This cover closes one third of a robot gripper's six-sided body and, with two others, is the only tie between foot and palm; it carries up to 160 N along the body, indoors, and 400 are needed a year. Measured from the body axis and up from the foot's rim, its broad face lies at 43 mm, and the faces beside it lean from 40.5 mm at the foot to 58.5 mm at the palm's rim, 78 mm up, with 9 mm corner rounds; it meets the next covers midway along those faces. Foot and palm each reach over it with a flush tab, 8 mm high, 4.5 mm thick and, at the rim, 33.6 mm wide on the foot and 39.6 mm on the palm, with sides at 60°, 4 mm end rounds, 2 mm root fillets and holes for M3 screws at ±9.6 mm, 4 mm up, and ±12.6 mm, 74 mm up, while a motor mount inside, 48.5 to 62 mm up, reaches 40.2 mm from the axis, and the motor's body, 12 to 58 mm up, 39.6 mm.

The cover is a structural shell with a taper, so I mill it from 6061-T6. Bent sheet would need the taper formed and threaded blocks welded in, and a casting tool does not pay at 400 a year.

The wall is 2.5 mm, which puts its inner face at 40.5 mm, 0.3 mm clear of the motor mount. The tabs are 4.5 mm thick, more than the wall, so their recesses cut right through it. Behind each screw I therefore leave a lug, 7.6 mm wide and 11.5 mm high, that reaches in to 34.3 mm. That gives 4.2 mm of metal for the M3 thread behind the tab. Two screws at each end share the 160 N, 80 N each.

The recesses follow the tabs with a gap of 0.1 mm at the end and 0.05 mm along the sloping sides, and each side edge stops 0.05 mm short of the joint, so that neighbouring covers do not bind.

CAD program (build123d, mm):

```python
"""Plain cover. The body's axis is z, and the foot's rim lies at z = 10."""

from functools import cache
from math import cos, radians, sin, tan
from build123d import *

FOOT_RIM = (10, 43, 40.5)
PALM_RIM = (88, 43, 58.5)
CORNER_R = 9
WIDE = PALM_RIM[1]
FOOT_TOP = FOOT_RIM[0]
PALM_UNDER = PALM_RIM[0]
FACE_TURNS = (0, 120, 240)  # the body's three broad faces; this cover is built at 0
WALL = 2.5
SEAM = 0.1
TAB_H, TAB_T, TAB_SLOPE, TAB_R, TAB_ROOT_R, TAB_MARGIN = 8, 4.5, 60, 4, 2, 7.2
PALM_SCREW_X, PALM_SCREW_Z = 12.6, PALM_UNDER - TAB_H / 2
FOOT_SCREW_X, FOOT_SCREW_Z = 9.6, FOOT_TOP + TAB_H / 2
TABS = ((PALM_SCREW_X, PALM_SCREW_Z, PALM_UNDER, -1), (FOOT_SCREW_X, FOOT_SCREW_Z, FOOT_TOP, 1))  # screws, rim, and the way that the tab points
LUG_FACE, LUG_W, LUG_H, LUG_R = 34.3, 7.6, 11.5, 1.5  # tapped lugs of the covers, behind the tabs


def polar(r, angle):
    return Vector(r * cos(radians(angle)), r * sin(radians(angle)))


UP = (Align.CENTER, Align.CENTER, Align.MIN)


def face(distance, turn=0):
    """A plane parallel to a wide face, looking outward; its y is the gripper's z."""
    return Plane(Rot(0, 0, turn) * Plane.XZ.offset(distance).location)


@cache
def tapered(lower, upper, inset=0):
    """A length of the six-sided body with its rounded corners, or what lies `inset` inside it."""
    high = upper[0] - lower[0]
    with BuildPart() as length:
        with Locations((0, 0, lower[0])):
            Box(4 * WIDE, 4 * WIDE, high, align=UP)
        for turn in FACE_TURNS:
            for k, angle in ((1, turn - 90), (2, turn + 90)):
                inward = polar(-high, angle) + Vector(0, 0, upper[k] - lower[k])
                split(bisect_by=Plane(origin=polar(lower[k], angle) + Vector(0, 0, lower[0]), z_dir=inward).offset(inset))
        fillet(length.edges().group_by(Axis.Z)[1], CORNER_R - inset)
    return length.part


def tab(screw_x, rim, way, gap=0):
    """A cover tab that stands on the rim at that z, with a fillet at each side of its root."""
    base = 2 * (screw_x + TAB_MARGIN + gap * tan(radians(TAB_SLOPE / 2)))
    with BuildSketch() as outline:
        with Locations(Location((0, rim), 0 if way > 0 else 180)):
            Trapezoid(base, TAB_H + gap, TAB_SLOPE, align=(Align.CENTER, Align.MIN))
            Rectangle(base + 2 * TAB_ROOT_R + 1, 1, align=(Align.CENTER, Align.MAX))
        fillet(outline.vertices().group_by(Axis.Y)[::way][1].sort_by(Axis.X)[1:3], TAB_ROOT_R - gap)
        fillet(outline.vertices().group_by(Axis.Y)[::way][-1], TAB_R + gap)
        split(bisect_by=Plane(origin=(0, rim, 0), z_dir=(0, way, 0)))
    return outline.sketch


@cache
def make_plain_cover():
    """A wide face with half of each narrow face, as it stands at the front."""
    with BuildPart() as cover:
        add(tapered(FOOT_RIM, PALM_RIM))
        add(tapered(FOOT_RIM, PALM_RIM, WALL), mode=Mode.SUBTRACT)
        for side in (-1, 1):
            split(bisect_by=Plane(origin=(0, 0, 0), z_dir=polar(1, 270 + side * 30)).offset(SEAM / 2))
        for x, z, rim, way in TABS:
            with BuildSketch(face(WIDE - WALL)):
                with Locations((-x, rim + way * LUG_H / 2), (x, rim + way * LUG_H / 2)):
                    RectangleRounded(LUG_W, LUG_H, LUG_R)
            extrude(amount=LUG_FACE - (WIDE - WALL))
            with BuildSketch(face(WIDE)):
                add(tab(x, rim, way, SEAM))
            extrude(amount=-TAB_T, mode=Mode.SUBTRACT)
            with Locations(face(WIDE - TAB_T)), Locations((-x, z), (x, z)):
                Hole(1.5, TAB_T)
    return cover.part


result = make_plain_cover()
```
